- Function: lays an unbroken curtain of coolant across a saw's wire web, beside the block being cut.
- Datum: the tube's axis, at the block's mid-length.
- Block: 400 mm long. The curtain should reach at least 10 mm beyond each end.
- Feed: a pipe of 25 mm diameter runs through the middle and gives off 27 l/min through 21 holes of 3 mm, on the side away from the curtain.
- End pieces close both ends at ±232 mm. Their spigots are 30.9 mm in diameter and 6 mm long.
- The whole is turned to its aim when fitted, and drawn out endways for cleaning. Nothing may lie more than 20 mm from the axis.
- The coolant should leave at about 2 m/s. It is filtered to 50 µm; the pressure inside is low in service and 2 bar at most.
- Two to a saw, 80 a year.

One long slit gives a closed curtain, where a row of holes would leave gaps between jets. For 27 l/min at about 2 m/s it needs about 225 mm² of opening. I make it 0.5 mm wide and 430 mm long at the inner wall, which reaches 15 mm past each end of the block. The width is ten times the filter's rating, so passing grit does not bridge it.

The tube is 35 × 2 mm in 304. It stays 2.5 mm inside the room limit, takes the end spigots in its 31 mm bore, and leaves 3 mm all round the feed pipe for the coolant to spread.

It is sawn to 464 mm. A 50 mm slitting saw then cuts the slit, going 0.5 mm deeper than the wall. Its round run-outs stop short of the ends, so the tube stays whole where the end pieces sit.

CAD program (CadQuery, mm):

```python
"""Spray tube."""

import cadquery as cq

HEAD_Y = 400
SPRAY_SLIT = 0.5
SLIT_SAW_D = 50
CURTAIN_D = 35
CURTAIN_HALF = 232
SLIT_L = 420

SLIT_SAW_X = CURTAIN_D / 2 + SLIT_SAW_D / 2 - 2.5


def make_spray_tube():
    """Its slit lays an unbroken curtain on the web, 27 l/min at 2.1 m/s, 15 beyond each end of the block. Its axis is z, and the block's mid-length lies at z = -400, not at the origin."""
    tube = (
        cq.Workplane("XY", origin=(0, 0, -HEAD_Y - CURTAIN_HALF))
        .circle(CURTAIN_D / 2)
        .circle((CURTAIN_D - 4) / 2)
        .extrude(2 * CURTAIN_HALF)
    )
    slit = (
        cq.Workplane("XZ", origin=(SLIT_SAW_X, 0, -HEAD_Y))
        .slot2D(SLIT_L + SLIT_SAW_D, SLIT_SAW_D, 90)
        .extrude(SPRAY_SLIT / 2, both=True)
    )
    return tube.cut(slit)


result = make_spray_tube()
```
